At the lower end of a lifting arm's elbow, a bearing housing 115 mm across stands open, and its grease must stay in while oil mist and grinding dust stay out. From the housing's end face, an 80 mm locknut and the spindle's end stand out 16 mm and turn against the housing; inward, the 95 mm bore is free for 5.5 mm before the bearing's outer ring, but the roller cage fills it to 89 mm across. The housing has three M4 threads, 10 mm deep, on a 105 mm circle. No force acts on it except a knock now and then; 40 a year.

A cup over the nut does the job, and at this number it is turned from S235 bar rather than pressed. It is 22 mm high with a 4 mm top, so it is 18 mm deep inside and clears the turning spindle by 2 mm.

A spigot 3 mm long and 94.8 mm across centres it in the housing's bore and makes the gap a labyrinth for dust. It ends 2.5 mm short of the bearing's outer ring, so the cap never loads the bearing. The 90 mm bore clears nut and cage.

The wall is thick, from 90 to 118 mm, because the three M4 screws run down through it. Their countersunk heads lie flush, with nothing to catch a sleeve or a hose. The rim stands 1.5 mm out over the housing, which hides small differences in diameter. The cap is painted like the arm.

The part in CadQuery (millimetres):

```python
"""Elbow cap. z = 0 is where it bears on the housing's end face; z points away from the housing, which is down on the arm."""

import cadquery as cq

CLEAR = {4: 4.5, 5: 5.5, 6: 6.6, 8: 9, 10: 11, 12: 13.5, 16: 17.5}
SUNK_HEAD = 2.24  # ISO 10642 head, in thread diameters
LEAD_IN, BREAK = 1, 0.5

BEARING = (60, 95, 23, 17.5)  # ISO 355: bore, outside, width, width of the cup
HOUSING = (115, 34)  # diameter, start; it ends with the last bearing, so that nut and washer stand free
CAP_H, CAP_T, CAP_RIM, CAP_SPIGOT, CAP_SPIGOT_WALL, CAP_SCREWS = 22, 4, 1.5, 3, 2.5, 3


def sunk_hole(workplane, size):
    """A clearance hole for an ISO 10642 screw."""
    return workplane.cskHole(CLEAR[size], SUNK_HEAD * size, 90)


rim, spigot, bore = HOUSING[0] / 2 + CAP_RIM, BEARING[1] / 2 - 0.1, BEARING[1] / 2 - CAP_SPIGOT_WALL
cap_circle = (HOUSING[0] + BEARING[1]) / 4

cap = (
    cq.Workplane("XY")
    .circle(rim)
    .extrude(CAP_H)
    .faces(">Z")
    .edges()
    .chamfer(LEAD_IN)
    .faces("<Z")
    .edges()
    .chamfer(BREAK)
)
collar = cq.Workplane("XY").circle(spigot).extrude(-CAP_SPIGOT).faces("<Z").edges().chamfer(BREAK)
hollow = cq.Workplane("XY", origin=(0, 0, -CAP_SPIGOT)).circle(bore).extrude(CAP_SPIGOT + CAP_H - CAP_T)

part = cap.union(collar).cut(hollow)
screws = part.faces(">Z").workplane(origin=(0, 0, CAP_H)).polarArray(cap_circle, 60, 360, CAP_SCREWS)

result = sunk_hole(screws, 4)
```
